- A black decorative patch for the front of a toy robot's hips. It gives a dark field in a cream moulding.
- It lies in a flat bed with sharp corners, sunk 0.4 mm into an ABS shell. Measured from the middle of its lower edge, the bed is 14.2 mm wide at the bottom, 11.8 mm wide at the top and 8.4 mm high.
- Another patch begins just below the lower edge, on a facet at an angle to this one, so nothing may reach over that edge.
- The lower edge is the fold between the two facets. Both beds are sunk and meet there without a rim, so the floor of this one starts 0.15 mm above the fold. The top wall leans over the bed, by 0.27 mm at its mouth.
- It is placed by hand on the line. Children will pick at its edges.
- Dry indoor use, no load.
- 60,000 a year.

The patch only has to add colour and stay down, so a die-cut piece of black self-adhesive PET film does the job. Painting the bed would need a mask and drying time.

The outline follows the bed with 0.35 mm to spare at the sides: 13.3 mm wide at the bottom, 11.3 at the top and 7.2 high. That gap lets a worker line it up sideways by eye.

Its height leaves as much. The outline runs from 0.5 to 7.7 mm above the fold, and the open floor from 0.15 to 8.08, so it has about 0.35 mm to spare at both ends too. An outline 7.75 mm high, from 0.25 to 8 mm, would leave only 0.1 mm below and 0.08 mm above: a film placed by hand could then reach over the lower edge, where it would have to bend over to the next facet.

The film is 0.15 mm thick in a bed of 0.4, so its face lies 0.25 mm below the shell, and at the sides and the top a fingernail meets the plastic first. The lower edge has no rim: a nail can reach the film there and only the adhesive holds it down, so that must be a permanent acrylic one. The corners are rounded by 0.5 mm, because a sharp corner of film is the first place to lift.

The part in OpenSCAD (millimetres):

```openscad
// Upper patch.

$fn = 96;

label_t = 0.15;
label_r = 0.5;
upper_patch = [[6.66, 0.5], [5.64, 7.7]];  // half widths, and heights above the fold
eps = 0.01;

// A whole outline from its half beside the middle line.
function both(points) = concat(
    points,
    [for (i = [len(points) - 1 : -1 : 0])
        if (points[i][0] != 0) [-points[i][0], points[i][1]]]
);

// A flat face through the points, its corners rounded by r.
module outline(points, r) {
    offset(r = r)
        offset(delta = -r)
            polygon(points);
}

linear_extrude(height = label_t)
    outline(both(upper_patch), label_r);
```
